One nut on a rotary evaporator's glass duct has three jobs: turned one way it draws the flask on by a wire bail, turned the other it pushes a stuck flask off, and with no flask fitted it jacks the duct about 6 mm out of the drive. Measured from the flask's rim toward the drive, the duct is 25 mm across from 2 to 14.5 mm, widens at 45° to a 32 x 3 mm thread from 18 to 35 mm, and enters the drive's sleeve, whose face, 30 to 39 mm in diameter, lies at 37 mm; the nut goes on over the duct's 24 mm cone. The bail, of 1.6 mm spring wire, pivots at 15 mm on ends turned in to 34.4 mm apart, has legs 46 mm apart, corners bent to a radius of 2.4 mm at the wire's middle and a loop 22.3 mm from the pivot, must click shut and hold rims 1 to 6.5 mm thick against 17 N; wet hands turn the nut, the glass reaches 60 °C, and annual demand is 4,000.

Travel sets the length. The nut is 29.5 mm long and starts 1 mm from the flask's rim, so one 3 mm turn pushes off a flask with the thickest rim; the thinnest is held with the nut 5.5 mm farther back and takes about three turns. At the other end 6.5 mm is free before the sleeve: 5.5 mm for the difference between the thickest and thinnest rims, and 1 mm to tighten the bail. Beyond that the nut pushes on the sleeve and the duct comes out, until the nose meets the duct's 45° shoulder after about 6 mm.

Without that last 1 mm the nut does not tighten on a 1 mm rim: it meets the sleeve with the bail still 0.15 mm loose, from the play in the pivots, and turning on pushes the duct out with the flask on it. With it, 0.85 mm is left once the play is taken up. The nose is 2 mm thick, because a 3 mm nose meets the duct's shoulder after about 5 mm, short of the 6 mm that frees the duct.

It is injection moulded in polypropylene, which is tough and too soft to scratch the glass thread. A threaded core forms the inside, and slides form the ears. The wall outside the thread is 3 to 3.4 mm, and the 27 mm nose clears cone and neck.

- **Pivots:** 1.9 mm holes take the 1.6 mm wire and end 0.8 mm short of the thread.
- **Click:** a ridge on each ear spreads the bail's leg by 0.7 mm, and a stop lies behind it.
- **Grip:** ten ribs, in two groups between the ears, give wet fingers a hold.

CAD program (build123d, mm):

```python
"""Clip nut. z runs along the duct toward the drive; the flask's rim lies at z = -127."""

from math import radians, tan
from build123d import *

DUCT_THREAD = (32, 3)
CLIP_NOSE = -126
CLIP_SHOULDER = -124  # a nose of 2 lets the nut jack the duct out by 6
CLIP_END = -96.5  # 6.5 before the sleeve: 5.5 for the range of rims, 1 to tighten the bail
BAIL_Z = -112
BAIL_D = 1.6
BAIL_PIN = 17.2
BAIL_HALF = 23
BAIL_BEND = 2.4


def facing(y):
    """The plane at y, with x to the right and z up; its normal points to -y."""
    return Plane.XZ.offset(-y)


def rod(start, end, d, draft=0):
    """A round from start, where it is d across, that widens toward end by draft degrees."""
    way = Vector(end) - Vector(start)
    if not draft:
        return Solid.make_cylinder(d / 2, way.length, Plane(start, z_dir=way))
    return Solid.make_cone(d / 2, d / 2 + way.length * tan(radians(draft)), way.length, Plane(start, z_dir=way))


def post(place, y0, y1, d, draft=0):
    return rod((place[0], y0, place[1]), (place[0], y1, place[1]), d, draft)


def turned(section):
    with BuildPart() as part:
        with BuildSketch(Plane.XZ):
            Polygon(*section, align=None)
        revolve(axis=Axis.Z)
    return part.part


CLIP_OUT = [(18.2, CLIP_NOSE), (19, CLIP_NOSE + 0.8), (19.4, CLIP_END)]
BAIL_EYE = BAIL_D + 0.3
BAIL_NOTCH = [(-0.9, 1.5), (-0.8, -0.9), (0.4, -0.9), (1.2, -0.1), (1.6, -0.1), (5, -1.5), (5, 1.5)]  # about the shut leg: a stop, a ridge that spreads it 0.7, a ramp

with BuildPart() as ear:
    add(post((0, BAIL_Z), BAIL_HALF - BAIL_BEND - 0.1, 18, 5.5, 3))
    with BuildSketch(facing(18)), Locations((0, CLIP_NOSE + 2.8)):
        Rectangle(8, 3.6)
    extrude(amount=18 - BAIL_HALF - 1, taper=3)
    with BuildSketch(Plane.XY.offset(CLIP_NOSE)), Locations((0, BAIL_HALF)):
        Polygon(*BAIL_NOTCH, align=None)
    extrude(amount=6, mode=Mode.SUBTRACT)
with BuildPart() as nut:
    add(turned(CLIP_OUT + [(DUCT_THREAD[0] / 2, CLIP_END), (DUCT_THREAD[0] / 2, CLIP_SHOULDER + 0.5), (13.6, CLIP_SHOULDER), (13.5, CLIP_NOSE)]))
    for start in (-45, 135):
        with PolarLocations(19, 5, start, 90, endpoint=True):
            add(rod((0, 0, CLIP_SHOULDER), (0, 0, CLIP_END), 2.4, 1))
    add([ear.part, mirror(ear.part, Plane.XZ, mode=Mode.PRIVATE)])
    add([post((0, BAIL_Z), side * (BAIL_PIN - 0.4), side * BAIL_HALF, BAIL_EYE) for side in (-1, 1)], mode=Mode.SUBTRACT)

result = nut.part
```
